Round a pool cleaner's upright pump impeller, this part guides 11.5 m³/h upward, keeps loose leads out of the blades and stops a 9 mm finger that comes from above. Heights are from the pool floor, in mm: the motor's tower is 57 across and ends at 175.5, the impeller is 52 across with blades from 193.3 to 203.7 and a screw head up to 209.4, and the deck above, with a 54.4 hole on the same axis, has its underside at 234.1 round the hole; further out it rises to about 240, where a slot in the deck lets air out. Two posts of the motor's cover, 36 to either side of the axis, end at 171 and take 2.9 mm screws; everything is under chlorinated water, air must not stay trapped below the deck, and the yearly number is 30,000.

The impeller has to run centred, so the part locates on the motor's own tower. Sixteen bars reach down round it with 0.1 mm of play. They also form the cage that keeps leads out. Between them some 2,370 mm² are open, about as much as the bore's 2,290 mm².

The bore is 54 mm and leaves about 1.1 mm round the blades. Above the impeller, from z 212, a hub, a ring and four vanes divide the outlet. The gaps between them are 8.2 mm, opening to 8.4 mm with the draft, so a 9 mm finger stops there; a small child's, which can be thinner, may pass and reach the blades. To stop one of 5.6 mm as well, the guard must get a second ring: three gaps of 5 mm and two rings of 1.4 mm fill the 17.8 mm between hub and bore, and with the draft the gaps open to 5.2 mm. That leaves about 1,610 of the guard's 1,760 mm² open, so the flow must then be measured.

The top ends 0.5 mm below the deck, and two notches 6 mm wide let air out through the outlet while the pump stands. When it runs, the higher pressure in the duct drives water back through them instead. Air above 234.1 lies too high for the notches and leaves by the deck's slot. It is moulded in ABS, parted under the flange, and two hollow feet take the screws.

The part in FreeCAD (millimetres):

```python
"""Duct. Shroud round the impeller, centred on the pump motor's tower by a cage that keeps leads out. Vanes and a ring above the blades
stop a 9 mm finger, and two notches in its top let air out through the outlet while the pump stands."""

import math
import FreeCAD as App
import Part
from FreeCAD import Vector

DRAFT = 0.6  # degrees, on moulded walls, where a piece names no other
SLOPE = math.tan(math.radians(DRAFT))
WALL = 2.5
SIDES = (1, -1)  # left, right
CLEAR = {2.9: 3.2, 3: 3.4, 3.5: 3.9, 4: 4.5, 4.2: 4.6, 4.8: 5.3}
OUTLET_D = 54
RING_SEAT = 236.6
BOX_T = 3.5
MOTOR_D = 48
PUMP_Z = 172
TOWER_D = MOTOR_D + 9
DUCT_Z, DUCT_TOP, DUCT_FOOT, DUCT_EARS, CAGE_BARS, BLEED = 192, RING_SEAT - WALL - 0.5, 171, 36, 16, (6, 2.5)
GUARD_Z, GUARD_H, GUARD_GAP, GUARD_VANES = 212, 8, 8.2, 4

ORIGIN, UP = Vector(0, 0, 0), Vector(0, 0, 1)


def post(tip, d, length):
    """A boss or core pin, d across at its tip, that grows by the draft toward its root."""
    return Part.makeCone(d / 2, d / 2 + length * SLOPE, length, tip)


def pad(u0, u1, v0, v1, w):
    """A rectangle at height w."""
    return Part.makePolygon([Vector(u0, v0, w), Vector(u1, v0, w), Vector(u1, v1, w), Vector(u0, v1, w), Vector(u0, v0, w)])


def rib(u0, u1, v0, v1, root, tip):
    """A rib, pocket or tub along z: full size at its root, smaller by the draft at its tip."""
    less = abs(tip - root) * SLOPE
    return Part.makeLoft([pad(u0, u1, v0, v1, root), pad(u0 + less, u1 - less, v0 + less, v1 - less, tip)], True, True)


def revolved(points):
    wire = Part.makePolygon([Vector(x, 0, z) for x, z in [*points, points[0]]])
    return Part.Face(wire).revolve(ORIGIN, UP, 360)


def polar(shape, count, start_angle=0):
    return [shape.rotated(ORIGIN, UP, start_angle + i * 360 / count) for i in range(count)]


r, tower, plate = OUTLET_D / 2, PUMP_Z + BOX_T, DUCT_Z + WALL
ring, top = r - GUARD_GAP, GUARD_Z + GUARD_H
hub = ring - 1.4 - GUARD_GAP

# flange with two ears
ear = 6
a, b = Vector(ear, -DUCT_EARS, DUCT_Z), Vector(ear, DUCT_EARS, DUCT_Z)
c, d = Vector(-ear, DUCT_EARS, DUCT_Z), Vector(-ear, -DUCT_EARS, DUCT_Z)
slot = Part.Wire([
    Part.LineSegment(a, b).toShape(),
    Part.Arc(b, Vector(0, DUCT_EARS + ear, DUCT_Z), c).toShape(),
    Part.LineSegment(c, d).toShape(),
    Part.Arc(d, Vector(0, -DUCT_EARS - ear, DUCT_Z), a).toShape(),
])
flange = Part.makeCylinder(r + 5.2, WALL, Vector(0, 0, DUCT_Z)).fuse(Part.Face(slot).extrude(Vector(0, 0, WALL)))
flange = flange.cut(Part.makeCylinder(r + 2, WALL, Vector(0, 0, DUCT_Z))).removeSplitter()

# shroud, guard ring and hub
turned = [
    revolved([(r + 1.4, DUCT_Z), (r + 2.6, DUCT_Z), (r + 2.6, plate), (r + 2.1, DUCT_TOP), (r + 0.25, DUCT_TOP), (r, GUARD_Z), (r + 0.2, plate)]),
    revolved([(ring - 1.4, GUARD_Z), (ring, GUARD_Z), (ring - 0.1, top), (ring - 1.3, top)]),
    revolved([(0, GUARD_Z), (hub, GUARD_Z), (hub - 0.1, top), (hub - 1.6, top), (hub - 1.7, GUARD_Z + 2), (0, GUARD_Z + 2)]),
]
vanes = polar(rib(hub - 1, r + 1, -0.8, 0.8, GUARD_Z, top), GUARD_VANES, 45)

# cage bars, hollowed to fit round the tower
bar = rib(r + 0.6, r + 5, -1.1, 1.1, DUCT_Z, DUCT_FOOT - 1)
bar = bar.cut(revolved([(0, DUCT_Z), (r + 1.4, DUCT_Z), (TOWER_D / 2 + 0.1, tower), (TOWER_D / 2 + 0.15, DUCT_FOOT), (TOWER_D / 2 + 0.9, DUCT_FOOT - 1), (0, DUCT_FOOT - 1)]))
bars = polar(bar, CAGE_BARS)

# screw posts and their holes
posts = [post(Vector(0, s * DUCT_EARS, DUCT_FOOT), 9.6, DUCT_Z - DUCT_FOOT) for s in SIDES]
holes = [post(Vector(0, s * DUCT_EARS, DUCT_FOOT + WALL), 6.2, 25) for s in SIDES]
holes += [Part.makeCylinder(CLEAR[2.9] / 2, WALL, Vector(0, s * DUCT_EARS, DUCT_FOOT)) for s in SIDES]
notches = rib(-40, 40, -BLEED[0] / 2, BLEED[0] / 2, DUCT_TOP, DUCT_TOP - BLEED[1])

duct = flange.multiFuse(turned + vanes + bars + posts).removeSplitter()
result = duct.cut(holes + [notches]).removeSplitter()
Part.show(result)
```
